Where a robot joint turns on its neighbour, a 2 mm gap stays open between a fixed collar and the housing's end face. The collar's face reaches from 196 to 209 mm in diameter, less chamfers of up to 0.5 mm at its edges. A slot for a locating pin, 4 mm wide and 6.5 mm deep, crosses it from edge to edge. A rubber band round the collar covers the slot's outer end and all but 0.4 mm of the gap. A loose plastic ring, 1 mm thick, 196.6 mm inside and 208.4 mm outside, closes the gap by sliding on the housing at up to 100° a second. This part sits between ring and collar and must keep the ring pressed on lightly all round, dust and splashes included. A robot has two such seams, so we need 1000 a year.

The plastic ring leaves 2 − 1 = 1 mm for whatever presses it. A metal wave spring would push at a few points and let dust through between them. A ring of closed-cell EPDM foam pushes evenly and seals as well, except at the collar's slot. Foam squeezed by 0.5 mm cannot fill a slot 6.5 mm deep, so alone it would let dust and water pass under it there. Once the joint sits in its collar, and before the rubber band goes on, the slot's outer end is therefore filled with neutral-curing silicone sealant, which doesn't corrode the metal, over its full 4 x 6.5 mm, up to the foam and flush with the collar's outside. None may get between the plastic ring and the housing, which it would glue together. Whenever the joint has been out of its collar, the slot is filled afresh.

At 1.5 mm free thickness it is squeezed by a third. That follows small errors in the gap without braking the joint much.

Its diameters are 196.6 and 208.4 mm, the same as the sliding ring's. So it lies under the full 5.9 mm width and stays 0.3 mm inside the collar's two diameters. It overhangs the chamfers by 0.2 mm, which still leaves at least 5.5 mm of its width on the flat face. The section is flat and constant, so it is die-cut from sheet. The foam itself does not slide; the plastic ring takes the wear.

The part in CadQuery (millimetres):

```python
"""Large seam foam."""

import cadquery as cq

# Sizes across are radii
radius = 106
spigot = 98
BAND_WALL = 1.5
SEAM_FOAM = 1.5

band_seat = radius - BAND_WALL


def make_ring(inner, outer, length):
    return cq.Workplane("XY").circle(outer).circle(inner).extrude(length)


# Silicone sealant, put in at assembly, closes the collar's slot under the foam
result = make_ring(spigot + 0.3, band_seat - 0.3, SEAM_FOAM)
```
